A robot's forearm needs a smooth white cover that visitors may touch. Measure x along the forearm from the elbow's axis and y up. The frame's two side plates have outer faces 112 mm apart, run from x −30 to 301 mm and lie between y −65 and 34 mm. Each has M4 threads at x 100 and 213, y −13 mm, and screw heads that stand up to 4 mm out from it. The upper arm, 100 mm square, swings between the plates' line from straight to 92°, and then stands over the forearm's top with its face at x 52.5 mm. The hard edge facing it must stay 25 mm away. A soft strip, 2 mm thick and 105.6 mm wide, fills that gap and needs 14 mm to be glued on. At the front a keypad's neck, 68 wide and 48 high, leaves with its top at y −10 mm, and a 16 mm push button faces up and forward. The cover must come off without dismantling the arm. One is made a year.

A single cover with bosses, a recess and several openings suits printing in PA12 powder, which needs no mould. It is then painted.

The shell is 126 mm wide and 140 high with 2.5 mm walls, and ends at x 308. It slides on from the front, before the keypad is fixed to its neck, so its rear is open for the upper arm. Two thin round cheeks run back beside the elbow and hide the plates' ends. Left plain, their rear edges would be sharp, about 47°, where the outer rounding meets the flat inside. Visitors may touch them, so they are rounded to a radius of 0.5 mm. The floor and the top's side strips are cut off upright 5 mm behind the elbow's axis: carried further round and cut level for the plates, they would end in points of about 20°.

The top's hard edge starts at x 78 mm, 25.5 from the upper arm at full bend. Behind it a recess 14 mm long and 2 deep takes the soft strip flush, with a 2.5 mm floor under it.

Four 12 mm bosses reach in 7 mm to the side plates. The countersunk M4 screws therefore pull against solid material and don't bend the wall.

The front opening is 69 by 49 mm, 0.5 mm clear of the neck on each side. The nose is bevelled, 42 by 50 mm, and carries the button in a 16.3 mm hole.

CAD program (FreeCAD, mm):

```python
"""Left forearm cover."""

import math
import FreeCAD as App
import Part
from FreeCAD import Vector

SIDES = (1, -1)  # left, right
CLEAR = {3: 3.4, 4: 4.5, 5: 5.5, 6: 6.6, 8: 9, 10: 11}  # ISO 273 medium
COVER, FORE_COVER = 3, 2.5
ARM_W = 100
FORE_W, FORE_H, FORE_NOSE, NOSE_BEVEL, FORE_EDGE_R = 126, 140, 308, (42, 50), 8
PAD_NECK = (68, 48)
PAD_NECK_TOP = -10
FORE_PLATE_T = 5
FORE_INSIDE = ARM_W + 2
FORE_CHEEK_R = 0.5  # on the cheeks' rear edges, which visitors may touch
FORE_COVER_SCREWS = [(100, -13), (213, -13)]
LIP, LIP_LAP, LIP_T = (ARM_W / 2 + 3, ARM_W / 2 + 28), 14, 2  # along the forearm; the hard edge stays 25 clear of the upper arm
ALONG_X = App.Rotation(Vector(0, 1, 0), 90)


def rod(d, z0, z1):
    return Part.makeCylinder(d / 2, abs(z1 - z0), Vector(0, 0, min(z0, z1)))


def slab(length, width, z0, z1, at=(0, 0)):
    return Part.makeBox(length, width, z1 - z0, Vector(at[0] - length / 2, at[1] - width / 2, z0))


def countersunk(size, depth):
    """A hole down from z = 0 for an ISO 10642 head."""
    head = Part.makeCone(0, 1.12 * size, 1.12 * size, Vector(0, 0, -1.12 * size))
    return rod(CLEAR[size], 0, -depth).fuse(head)


def forearm_body(inset):
    half = FORE_H / 2 - inset
    nose = FORE_NOSE - inset
    depth = FORE_W / 2 - inset
    # the bevel moves in by the inset too, which shifts its two corners
    run, rise = NOSE_BEVEL
    slope = math.hypot(run, rise)
    bevel_y = FORE_H / 2 - rise - inset * (slope - rise) / run
    bevel_x = FORE_NOSE - run - inset * (slope - run) / rise
    points = [
        Vector(0, -half, -depth),
        Vector(nose, -half, -depth),
        Vector(nose, bevel_y, -depth),
        Vector(bevel_x, half, -depth),
        Vector(0, half, -depth),
    ]
    edges = [Part.LineSegment(a, b).toShape() for a, b in zip(points, points[1:])]
    edges.append(Part.Arc(points[-1], Vector(-half, 0, -depth), points[0]).toShape())
    body = Part.Face(Part.Wire(edges)).extrude(Vector(0, 0, 2 * depth))
    rounded = [e for e in body.Edges if abs(e.CenterOfMass.z) > 1 or e.CenterOfMass.x > 1]
    return body.makeFillet(FORE_EDGE_R - inset, rounded)


def forearm_cover():
    """x along the forearm from the elbow, y up. It slides on from the front."""
    cover = forearm_body(0).cut(forearm_body(FORE_COVER))
    cover = cover.cut(slab(FORE_H, 2 * FORE_H, FORE_COVER - FORE_W / 2, FORE_W / 2 - FORE_COVER, (-FORE_H / 2 - 5, 0)))  # leaves a cheek on each side of the elbow
    cover = cover.removeSplitter()
    cheek_edges = [e for e in cover.Edges if e.CenterOfMass.x < -FORE_H / 4 and abs(e.CenterOfMass.z) < FORE_W / 2 - 1]
    cover = cover.makeFillet(FORE_CHEEK_R, cheek_edges)
    cover = cover.cut(slab(FORE_H + ARM_W + 6, 2 * FORE_H, -ARM_W / 2 - 3, ARM_W / 2 + 3, (-FORE_H / 2, FORE_H - ARM_W / 2 - 6)))  # the upper arm swings here
    cover = cover.cut(slab(2 * LIP[1], FORE_H, -ARM_W / 2 - 3, ARM_W / 2 + 3, (0, FORE_H / 2)))
    cover = cover.fuse(slab(LIP_LAP + FORE_COVER, FORE_COVER, -ARM_W / 2 - 5, ARM_W / 2 + 5, (LIP[1] + (LIP_LAP + FORE_COVER) / 2, FORE_H / 2 - LIP_T - FORE_COVER / 2)))  # seat for the lip
    cover = cover.cut(slab(LIP_LAP, LIP_T, -ARM_W / 2 - 3, ARM_W / 2 + 3, (LIP[1] + LIP_LAP / 2, (FORE_H - LIP_T) / 2)))
    for side in SIDES:
        for x, y in FORE_COVER_SCREWS:
            place = App.Placement(Vector(x, y, side * FORE_W / 2), App.Rotation(Vector(1, 0, 0), 90 - 90 * side)).toMatrix()
            cover = cover.fuse(rod(12, -1, FORE_INSIDE / 2 + FORE_PLATE_T - FORE_W / 2).transformed(place))
            cover = cover.cut(countersunk(4, 12).transformed(place))
    return cover.removeSplitter()


NOSE_TILT = math.degrees(math.atan2(NOSE_BEVEL[1], NOSE_BEVEL[0]))
NOSE_BUTTON = App.Placement(
    Vector(FORE_NOSE - NOSE_BEVEL[0] / 2, FORE_H / 2 - NOSE_BEVEL[1] / 2, 0),
    App.Rotation(Vector(0, 0, 1), 90 - NOSE_TILT) * ALONG_X,
)

cover = forearm_cover()
cover = cover.cut(slab(40, PAD_NECK[1] + 1, -PAD_NECK[0] / 2 - 0.5, PAD_NECK[0] / 2 + 0.5, (FORE_NOSE, PAD_NECK_TOP - PAD_NECK[1] / 2)))
cover = cover.cut(rod(16.3, 1, -2 * COVER).transformed(NOSE_BUTTON.toMatrix()))

result = cover.removeSplitter()
Part.show(result)
```
